A vacuum pump that may be mounted in any position stores 8 ml of bearing oil in a pack of four layers, and three of those layers are this part (4,500 a year for 1,500 pumps). The pack fills a chamber 40 mm across and 11 mm high, measured from its floor to a screwed cover, together with one 3 mm wick that feeds the bearing. A conical nut, 10.3 mm across at the floor and narrower above, spins at 60,000 rpm on the chamber's axis, and four 3 mm return wicks rise 0.5 mm out of the floor, centred 18 mm from that axis; the layers are replaced every year.

Free oil would run toward the motor when the pump is turned over, so the store has to hold it by capillary action. Felt does that, and a plain ring is cut from sheet in one stroke of a steel-rule die.

- **Thickness:** three 3 mm rings and the 3 mm wick make 12 mm in an 11 mm chamber. The cover squeezes them by 1 mm, which keeps the layers touching so that oil can pass from one to the next.
- **Outside:** 39.5 mm leaves 0.25 mm all round, so the rings drop in and lift out at the yearly change. They still cover the return wicks, whose outer edges lie at a radius of 19.5 mm.
- **Bore:** 15 mm stays at least 2.1 mm from the spinning nut, even when a ring lies 0.25 mm off centre against the chamber's wall. Only the wick is meant to touch it.
- **Capacity:** each ring has π/4 × (39.5² − 15²) × 3 = 3.1 ml of bulk, for a share of about 2 ml of oil.

All three rings are alike, so they cannot be mixed up.

The model, in build123d:

```python
"""Oil felt."""

from build123d import *

SUMP_D = 40
FELT_T = 3
FELT_PLAY = 0.5
FELT_BORE = 15
FELT_D = SUMP_D - FELT_PLAY


def turned(outside, inside=None):
    """The solid of revolution between two contours."""
    corners = outside + (inside or [(0, outside[0][1]), (0, outside[-1][1])])[::-1]
    with BuildPart() as body:
        with BuildSketch(Plane.XZ) as section:
            Polygon(*[(d / 2, z) for d, z, *_ in corners], align=None)
            for d, z, size in (c for c in corners if len(c) == 3):
                chamfer(section.vertices().sort_by_distance((d / 2, z, 0))[0], size)
        revolve(axis=Axis.Z)
    return body.part


d = FELT_D
bore = FELT_BORE
length = FELT_T
edge = None

broken = (edge,) if edge else ()

result = turned(*[[(size, 0, *broken), (size, length, *broken)] for size in (d, bore)])
```
